The last wheel of a robot's gearbox must hand up to 0.25 N m to the output disc at no more than 176 rpm, and do so without forcing the disc out of line in its own bearing. Heights count from the top of the gear below: the driving pinion, 12 teeth of module 0.5 with a 20° pressure angle and a profile shift of +0.3, on an axis 12 mm away, reaches up to 2.9 mm, a fixed plate with an 8.15 mm hole lies from 3.0 to 4.2 mm, and the disc's shoulder is at 4.3 mm, from which a hexagonal stem, 4.6 mm across flats and tapering 0.6° a side, reaches down to 0.1 mm. The step is to be 3 to 1, the gearbox is greased, and 100,000 wheels are needed a year.

Three to one from a 12-tooth pinion means 36 teeth, with a pitch radius of 9 mm. The full torque then puts 250 / 9 = 28 N on a tooth. Glass-filled nylon and a face 2.8 mm wide, nearly all the height below the plate, carry it.

The wheel takes the disc's hexagon in a matching tapered hole with 0.05 mm of play. It drives the disc but can shift slightly on it, so small errors of centre between disc and plate don't bind. A round hub, 8 mm across, rises through the hole in the plate. It lengthens the hexagonal hole to 4.1 mm, and the plate steadies it.

A chamfer at the top of the hole guides the stem in, because the disc is pushed on afterwards, from outside. The mould parts on the wheel's face, so the teeth need no slides.

The part in build123d (millimetres):

```python
"""Output gear. It floats on the disc's hexagon. Z runs up its axis, and the top of the gear below is at Z = 6."""

import math
from build123d import *

M = 8  # the hub's diameter
SNUG = 0.05  # play of a key or a fixed spindle
DRAFT = 0.6
STEM_HEX = 4.6
MODULE = 0.5
PINION_T = 12
WHEEL_T = 36
SHIFT = 0.3
BACKLASH = 0.1
PRESSURE_ANGLE = 20
GEAR_PLATE_Y = (9, 10.2)
STAGE_Y = ((-1, 1.3), (4.2, 5.8), (6.1, 8.9))  # bottom and top of the gearbox's three spur wheels; this is the last
CUT = Mode.SUBTRACT


def rounds(d, *spots):
    with BuildSketch() as sketch:
        with Locations(*(spots or [(0, 0)])):
            Circle(d / 2)
    return sketch.sketch


def figure(*corners):
    """A polygon through the corners, whichever way round they run."""
    area = sum(a[0] * b[1] - a[1] * b[0] for a, b in zip(corners, corners[1:] + corners[:1]))
    with BuildSketch() as sketch:
        Polygon(*corners[:: 1 if area > 0 else -1], align=None)
    return sketch.sketch


def hexagon(flats):
    with BuildSketch() as sketch:
        RegularPolygon(flats / 2, 6, major_radius=False)
    return sketch.sketch


def prism(sketch, start, end, plane=Plane.XY, draft=0, mode=Mode.ADD):
    """Extrudes the sketch between two heights over the plane; with draft it narrows toward the end."""
    up = Vector(0, 0, abs(end - start))
    solids = [Solid.extrude(face, up) for face in sketch.faces()]
    if draft:
        solids = [solid.draft([wall for wall in solid.faces() if abs(wall.normal_at().Z) < 0.5], Plane.XY, draft) for solid in solids]
    solids = [plane.offset(start).location * (solid if end > start else solid.mirror(Plane.XY)) for solid in solids]
    if mode != Mode.PRIVATE:
        add(solids, mode=mode)
    return solids


def drafted(sketch, start, end, plane=Plane.XY, mode=Mode.ADD):
    return prism(sketch, start, end, plane, DRAFT, mode)


def turned(*corners, at=Location(), mode=Mode.ADD):
    """Revolves corners (radius, height) about Z."""
    solid = at * Solid.revolve(Plane.XZ.location * figure(*corners).face(), 360, Axis.Z)
    if mode != Mode.PRIVATE:
        add(solid, mode=mode)
    return solid


def flank(teeth, shift):
    """Root, and three points up the involute of a tooth that stands on X."""
    pitch, pressure = MODULE * teeth / 2, math.radians(PRESSURE_ANGLE)
    base, root, tip = pitch * math.cos(pressure), pitch + MODULE * (shift - 1.25), pitch + MODULE * (shift + 1)
    thick = MODULE * (math.pi / 2 + 2 * shift * math.tan(pressure)) - BACKLASH / 2
    involute = lambda angle: math.tan(angle) - angle
    half = lambda r: thick / (2 * pitch) + involute(pressure) - involute(math.acos(min(base / r, 1)))
    start = max(base, root + 0.1)
    return [Vector(r * math.cos(half(r)), r * math.sin(half(r))) for r in (root, start, (start + tip) / 2, tip)]


def tooth_edges(points):
    """The outline of one tooth, from root to root."""
    other = [Vector(p.X, -p.Y) for p in points]
    return [Edge.make_line(*other[:2]), Edge.make_three_point_arc(*other[1:]), Edge.make_line(other[3], points[3]),
            Edge.make_three_point_arc(*points[:0:-1]), Edge.make_line(*points[1::-1])]


def spur(teeth):
    points = flank(teeth, SHIFT if teeth == PINION_T else -SHIFT)
    gap = Edge.make_line(points[0], Vector(points[0].X, -points[0].Y).rotate(Axis.Z, 360 / teeth))
    return Face(Wire([edge.rotate(Axis.Z, 360 * k / teeth) for k in range(teeth) for edge in tooth_edges(points) + [gap]]))


(low, high), top = STAGE_Y[2], GEAR_PLATE_Y[1]
with BuildPart() as gear:
    prism(spur(WHEEL_T), low, high)
    drafted(rounds(M), high, top)
    drafted(hexagon(STEM_HEX + SNUG), top, low, mode=CUT)
    mouth = STEM_HEX / 2 + 0.6
    turned((0, top), (mouth, top), (0, top - mouth), mode=CUT)

result = gear.part
```
